The robot's trunk is black all round, and from across the pitch its front can't be told from its back. A pale border on the chest solves that. Two side strips exist; design the one that closes the border at the top.

The chest cover is thin plastic, 160 mm wide. Measure down from its top face. The front is flat from 2.5 mm down; above that it curves into the top fold. The side strips are 7 mm wide and 2 mm thick, centred 70 mm to each side of the middle. They start 7.5 mm down, and at their lower ends small feet reach 78.5 mm from the middle. Two a year.

A border looks continuous only if its pieces match, so this strip has the side strips' width of 7 mm and thickness of 2 mm. It is laser-cut from pale ABS sheet, which needs no paint, and is glued to the cover.

At 157 mm long it ends 78.5 mm from the middle, in line with the side strips' feet, and 1.5 mm inside the cover's edges. It fills the space from 0.5 to 7.5 mm below the top, so the side strips butt against its lower edge.

The upper 2 mm lies over the cover's curve and isn't glued; the lower 5 mm holds it. The corners have a 1.5 mm radius, so there is no sharp point to catch. The strip also stiffens the thin cover along its upper edge.

The part in CadQuery (millimetres):

```python
"""Top strip. The origin is the middle of its back, 4 mm below the cover's top face; y points up and z away from the cover."""

import cadquery as cq

STRIP_X = 70
STRIP_W = 7
STRIP_T = 2
STRIP_FOOT = 5
x = 2 * (STRIP_X + STRIP_FOOT) + STRIP_W
y = STRIP_W
t = STRIP_T
r = 1.5

result = cq.Workplane("XY").rect(x, y).extrude(t).edges("|Z").fillet(r)
```
